Armour for the left shoulder of an indoor fighting robot has to take blows of about 100 N and turn with the shoulder past the torso; the maker needs 50 a year. It stands on a 3 mm metal plate: measured on the plate's top face from above the shoulder joint (x outward, y rearward, in mm), that has 3.4 holes for the armour at (−16, −4), (−16, 31) and (12, 20), and two M3 screws at (−26.5, −5) and (−26.5, 15), which hold the plate and must be reached with the armour in place. The plate reaches from x −31.5 to 18 and from y −10 to 37. The torso's side lies at x −40, and in the guard position, when the plate leans 25° with its rear edge up, the armour should sit level.

The blows land on a thin shell held at three points, so I print it solid in ABS, with 2 mm walls, and paint it.

The shell runs from x −34 to 39. It clears the torso's side by 6 mm at every angle, because the shoulder turns about the x axis. The inner end is closed, 0.5 mm clear of the plate's edge, and the outer end open.

Three 8.5 mm bosses stand on the plate. They are tilted 25° to the shell, which sets the armour level in guard. Ribs of 1.6 mm join the bosses to each other, and one runs on from the outermost boss toward the outer edge, so a blow near that rib reaches the plate without folding the wall. The rib ends near the front of the edge, and the 85 mm behind it have none. Whether the wall holds there is open: I'll press the first print with 100 N at the rear outer corner, and if it folds or cracks, a second rib must run there from the rear boss. Each boss has a 2.3 mm pilot hole, 11.5 deep, for a thread-forming screw from below.

Two 6.4 mm channels lead through the shell to the plate's own screws. The armour and its plate can thus be joined on the bench and fitted as one.

CAD program (CadQuery, mm):

```python
"""Left pauldron, drawn level. x counts from the robot's middle, with the shoulder joint at 130; y and z count from the joint's axis.
The plate leans 25 degrees here, rear edge up, and its top face lies 33.14 from that axis."""

import math
import cadquery as cq

THIN = 1.9
THICK = 3.04
WALL = 1.6
SCORE = 0.4
CHEEK_PLAY = 0.2  # each side between a folded bracket and the unit that it slides over
PILOT, BOSS, HEAD_ROOM = 2.3, 9.5, 6.4  # pilot hole, boss and head recess of a shell screw
SHOULDER_X = 130
BARREL_L = 40
ARMOUR_HOLES = [(-5, -26.5), (15, -26.5)]  # the plate's two M3 screws: y, then x from the shoulder joint
ARMOUR_FOOT = (10, 30, 8)  # the bar under the plate: width, length, height
ARMOUR_BOSSES = [(114, -4), (114, 31), (142, 20)]
PAULDRON_ROWS = [(96, -30, 30, 52), (116, -39, 48, 63), (152, -41, 64, 71), (169, -37, 74, 83)]
PAULDRON_HEMS = [(95, 32), (114, 24), (163, 45), (162, 66), (170, 85)], [(95, 32), (150, 26), (170, 32), (170, 88)]  # front, back
PAULDRON_TILT, PAULDRON_WALL = 25, 2
FAR = 700


def strip(a, b, half):
    """The outline of a band from one point to another."""
    side = cq.Vector(a[1] - b[1], b[0] - a[0]).normalized() * half
    return [(p[0] + k * side.x, p[1] + k * side.y) for p, k in ((a, 1), (b, 1), (b, -1), (a, -1))]


def inset(rings, wall):
    """The sections of the room inside a lofted body: each side moves in by the wall, and further where the surface slopes."""
    rooms = []
    for k, (level, ring) in enumerate(rings):
        lines = []
        for i in range(len(ring)):
            a, b = cq.Vector(ring[i - 1]), cq.Vector(ring[i])
            normal = cq.Vector(a.y - b.y, b.x - a.x).normalized()
            slope = max(
                abs((cq.Vector(near[i - 1]) + cq.Vector(near[i]) - a - b).dot(normal) / 2 / (at - level))
                for at, near in rings[max(k - 1, 0):k + 2]
                if at != level
            )
            lines.append((normal, normal.dot(a) + wall * math.hypot(1, slope)))
        corners = []
        for corner, (m, c), (n, d) in zip(ring, lines, lines[1:] + lines[:1]):
            depth = max(c - m.dot(cq.Vector(corner)), d - n.dot(cq.Vector(corner)), key=abs)
            point = cq.Vector(corner) + (m + n) * (depth / (1 + m.dot(n)))
            corners.append((point.x, point.y))
        rooms.append((level, corners))
    return rooms


def hull(rings, wall=0):
    """A body lofted in facets through sections (x, outline). With a wall: the room inside."""
    sections = inset(rings, wall) if wall else rings
    wires = [cq.Wire.makePolygon([cq.Vector(x, y, z) for y, z in ring], close=True) for x, ring in sections]
    return cq.Workplane(obj=cq.Solid.makeLoft(wires, True))


CRADLE_IN = BARREL_L / 2 + CHEEK_PLAY  # half the width inside the folded bracket that carries the plate
ARMOUR_SCREWS, ARMOUR_SEAT = [(SHOULDER_X + z, y) for y, z in ARMOUR_HOLES], CRADLE_IN + THIN + ARMOUR_FOOT[2]


def make_left_pauldron():
    def rings(low):
        return [(x, [(front, low), (back, low), (back, top - 14), (back - 12, top), (front + 6, top), (front, top - 9)]) for x, front, back, top in PAULDRON_ROWS]

    seat, inner = ARMOUR_SEAT + THICK, PAULDRON_ROWS[0][0]

    # three bosses on the armour plate, with ribs between them and on toward the outer edge
    stand = cq.Workplane("XY", origin=(0, 0, seat)).pushPoints(ARMOUR_BOSSES).circle((BOSS - 1) / 2).extrude(100 - seat)
    for a, b in zip(ARMOUR_BOSSES, ARMOUR_BOSSES[1:] + ARMOUR_BOSSES[:1]):
        rib = cq.Workplane("XY", origin=(0, 0, seat + 4)).polyline(strip(a, b, WALL / 2)).close().extrude(96 - seat)
        stand = stand.union(rib)
    x, y = ARMOUR_BOSSES[-1]
    stand = stand.union(
        cq.Workplane("XZ", origin=(0, y + WALL / 2, 0))
        .polyline([(x, seat + 4), (x + 4, seat + 4), (166, 76), (166, 100), (x, 100)])
        .close()
        .extrude(WALL)
    )

    pilots = cq.Workplane("XY", origin=(0, 0, seat)).pushPoints(ARMOUR_BOSSES).circle(PILOT / 2).extrude(11.5)
    heads = cq.Workplane("XY", origin=(0, 0, seat)).pushPoints(ARMOUR_SCREWS).circle(HEAD_ROOM / 2).extrude(100 - seat)
    ways = pilots.union(heads)

    # step round the inner rim
    step = (
        cq.Workplane("XY", origin=(inner, 0, 0))
        .box(6, 2 * FAR, FAR, centered=(True, True, False))
        .cut(hull(rings(0), SCORE))
    )
    # two studs on the front face
    studs = cq.Workplane("XZ", origin=(0, -30, 0)).pushPoints([(150, 46), (150, 57)]).circle(2).extrude(12)
    # the room inside, closed at the inner end
    room = hull(rings(0), PAULDRON_WALL).intersect(
        cq.Workplane("YZ", origin=(inner + PAULDRON_WALL, 0, 0)).rect(2 * FAR, 2 * FAR).extrude(FAR)
    )

    pauldron = hull(rings(10)).cut(step).union(studs).cut(room)
    for hem, depth in zip(PAULDRON_HEMS, (FAR, -FAR)):
        below = [*hem, (200, hem[-1][1]), (200, 0), (hem[0][0], 0)]
        pauldron = pauldron.cut(cq.Workplane("XZ").polyline(below).close().extrude(depth))

    stand = stand.rotate((0, 0, 0), (1, 0, 0), PAULDRON_TILT).intersect(hull(rings(0), PAULDRON_WALL / 2))
    return pauldron.union(stand).cut(ways.rotate((0, 0, 0), (1, 0, 0), PAULDRON_TILT))


result = make_left_pauldron()
```
